Design the seat between an aluminium turntable and the steel outer ring of its main bearing. The turntable has a recess 183.4 mm across and 12 mm deep, open downwards. In the recess's roof, eight M3 threads lie on a radius of 87.5 mm, the first at 17.5 degrees, and 3 mm keys hang 3 mm down at 85, 175 and 310 degrees on the same radius. The bearing is 166 mm across and 8 mm wide, with its upper face 2 mm below the roof; its outer ring may be touched only beyond a radius of 80.5 mm. A clamp ring presses it up from below by a spigot 165.8 mm across and 2.3 mm high, with its screws passing through to the roof. A hard landing brings 850 N down and 43 N m of tilt. The range is -55 to +70 C, and 40 are made a year.

The bearing must keep its fit over 125 degrees, so its seat should grow as it does. Stainless 420 does; aluminium would move about 13e-6 x 75 x 91.5 = 0.09 mm in radius against it. I make the outside 183 mm, which leaves 0.2 mm all round in the recess. The three keys then do the centring, in radial slots 3.02 mm wide, 4.52 mm long and 3.5 mm deep.

The seat is 166.02 mm, a slip fit, because the clamp holds the ring endwise. Above it a 2 mm lip reaches in to a radius of 80.5 mm. Where the landing load and its tilt add up, they press this lip flat between the turntable and the ring, so it needn't be thicker. On the far side, where the tilt lifts a little, the clamp holds the ring. Eight 3.4 mm holes let the clamp's screws through.

It is turned from hollow bar, drilled and slotted. The bearing's seat is ground last, after the cuts that could move it.

CAD program (build123d, mm):

```python
"""Bearing housing. The steel seat of the bearing's outer ring. The recess's roof is at z = 35, and its open end at z = 23."""

from math import cos, radians, sin
from build123d import *

CLEAR = {2: 2.4, 2.5: 2.9, 3: 3.4, 4: 4.5, 5: 5.5, 6: 6.6}
LEAD_IN = 0.5
SLOT_FLOAT = 1.5  # each key stands in a slot that is so much longer than wide
KEY = 3
KEY_PROUD = 3


def polar(r, angle, centre=(0, 0)):
    return centre[0] + r * cos(radians(angle)), centre[1] + r * sin(radians(angle))


def circle_of(count, r, first=0, centre=(0, 0)):
    return [polar(r, first + 360 * k / count, centre) for k in range(count)]


def slip(d):
    """The width of a slot that slips over a key of this size."""
    return round(d + 0.02, 2)


RACE_OUTSIDE = 166
RACE_WIDTH = 8
RACE_Z = 25
RACE_TOP, RACE_PLAY = RACE_Z + RACE_WIDTH, 0.02  # both rings slip into their seats, and are clamped endwise
OUTER_LAND = 80.5
HOUSING_R = 91.5
HOUSING_TOP = 35
OUTER_SCREW_R = 87.5
HOUSING_KEYS = (85, 175, 310)
OUTER_SCREWS = circle_of(8, OUTER_SCREW_R, 17.5)
DECK_Z = 23
DOWN = (Align.CENTER, Align.CENTER, Align.MAX)
X, Y, Z = Vector(1, 0, 0), Vector(0, 1, 0), Vector(0, 0, 1)


def facing(point, way):
    """A place whose z points that way."""
    return Location(Plane(point, x_dir=Y if abs(way.X) > 0.9 else X, z_dir=way))


def on_top(points, z):
    return [Pos(x, y, z) for x, y in points]


def drilled(places, d, depth):
    with Locations(*places):
        Cylinder(d / 2, depth, align=DOWN, mode=Mode.SUBTRACT)


def slotted(places, width, depth, play=SLOT_FLOAT):
    """Slots along each place's x."""
    with BuildSketch(mode=Mode.PRIVATE) as slot:
        SlotOverall(width + play, width)
    for place in places:
        extrude(place * slot.sketch, -depth, mode=Mode.SUBTRACT)


def radial(r, angles, z, way=Z):
    """Places on a circle, each with its x pointing outward."""
    return [Rot(Z=angle) * facing((r, 0, z), way) for angle in angles]


def outline(corners, radius=0):
    """A face through corners (x, y), or (x, y, radius) where a corner has a radius of its own."""
    face = Face(Wire.make_polygon([c[:2] for c in corners]))
    for corner in corners:
        if r := corner[2] if len(corner) > 2 else radius:
            face = face.fillet_2d(r, [face.vertices().sort_by_distance(corner[:2])[0]])
    return face if face.normal_at().Z > 0 else -face


def half_section(points):
    """The half section (radius, z) of a round piece."""
    return Plane.XZ * outline(points)


def housing_section(stock=0):
    """With so much grinding stock in the seat."""
    seat, lead = (RACE_OUTSIDE + RACE_PLAY) / 2 - stock, LEAD_IN + stock
    return [(seat + lead, DECK_Z), (HOUSING_R, DECK_Z), (HOUSING_R, HOUSING_TOP - LEAD_IN), (HOUSING_R - LEAD_IN, HOUSING_TOP), (OUTER_LAND, HOUSING_TOP),
            (OUTER_LAND, RACE_TOP), (seat, RACE_TOP), (seat, DECK_Z + lead)]


with BuildPart() as housing:
    revolve(half_section(housing_section()), Axis.Z)
    drilled(on_top(OUTER_SCREWS, HOUSING_TOP), CLEAR[3], HOUSING_TOP - DECK_Z)
    slotted(radial(OUTER_SCREW_R, HOUSING_KEYS, HOUSING_TOP), slip(KEY), KEY_PROUD + 0.5)

result = housing.part
```
